Inside a tall mast three cables hang in a moving loop beside a lift chain, and something must keep the two apart; 300 such masts are built a year. Taken from the mast's middle plane and the back of its front rungs, the chain is 14 mm wide on the middle plane, the cables hang 42 mm to the right, and a bridge of the moving slide passes 175 mm back, with the chain's anchor, 28 mm wide, on its front; the five rungs have screw holes 10 mm to the right, at 440, 900, 1,400, 1,740 and 2,120 mm above the floor, reached from the front only, and cable strips cover the middle three up to 3 mm left of the middle plane. The chain's lower wheel reaches up to 418 mm and its upper yoke down to 2,249 mm, and the cables, 8, 7 and 5 mm thick, must cross over just above the third rung, 24 mm back.

A thin wall between chain and cables is enough, as it only has to stop a swinging cable. It is laser-cut from 1.5 mm aluminium 5052 and folded once. That weighs about 1.3 kg, against 4 kg in steel, and needs no paint.

The wall stands about 22 mm right of the middle, 14 mm clear of the chain and 7 mm clear of its passing anchor. It reaches 169 mm back and stops 6 mm short of the passing bridge. It runs from 420 to 2,200 mm above the floor, between the chain's lower wheel and its upper yoke.

The fold makes a foot that lies on the rungs and ends 4 mm beside the cable strip. Screws can only be turned from the front, so the foot has five 5.4 mm holes for pressed-in M4 nuts.

The cables cross through a 32 mm hole, 52 mm above the third rung. It has room for all three and a rubber edge.

The model, in CadQuery:

```python
"""Cable divider. x runs back, and the back of the rungs lies at x = -85; y runs right from the mast's middle plane, and z up from the floor."""

import cadquery as cq

CLINCH = {4: (5.4, 7.9, 2)}  # self-clinching nuts: hole, body, height
MAST_X0 = -93
MAST_T = 3
RUNG_Z = (440, 900, 1400, 1740, 2120)
RUNG_T = 5
RUNG_X = MAST_X0 + MAST_T + RUNG_T
DIVIDER_Y, DIVIDER_T, DIVIDER_X, DIVIDER_Z, DIVIDER_FOOT, DIVIDER_SCREW = 22.5, 1.5, 84, (420, 2200), 1, 10  # it keeps the hanging cables from the chain
DIVIDER_WAY = (-61, RUNG_Z[2] + 52)
GROMMETS = {"Divider": (32, DIVIDER_T)}  # hole, wall


def make_cable_divider():
    low, high = DIVIDER_Z
    inner_x, inner_y = RUNG_X + DIVIDER_T, DIVIDER_Y - DIVIDER_T
    bend_x, bend_y = inner_x + DIVIDER_T, inner_y - DIVIDER_T  # the inside radius equals the sheet's thickness
    divider = (
        cq.Workplane("XY", origin=(0, 0, low))
        .moveTo(DIVIDER_X, DIVIDER_Y)
        .lineTo(bend_x, DIVIDER_Y)
        .tangentArcPoint((RUNG_X, bend_y), relative=False)
        .lineTo(RUNG_X, DIVIDER_FOOT)
        .lineTo(inner_x, DIVIDER_FOOT)
        .lineTo(inner_x, bend_y)
        .tangentArcPoint((bend_x, inner_y), relative=False)
        .lineTo(DIVIDER_X, inner_y)
        .close()
        .extrude(high - low)
    )
    screws = (
        cq.Workplane("YZ", origin=(RUNG_X, 0, 0))
        .pushPoints([(DIVIDER_SCREW, z) for z in RUNG_Z])
        .circle(CLINCH[4][0] / 2)
        .extrude(DIVIDER_T)
    )
    way = (
        cq.Workplane("XZ", origin=(0, DIVIDER_Y, 0))
        .center(*DIVIDER_WAY)
        .circle(GROMMETS["Divider"][0] / 2)
        .extrude(DIVIDER_T)
    )
    return divider.cut(screws).cut(way)


result = make_cable_divider()
```
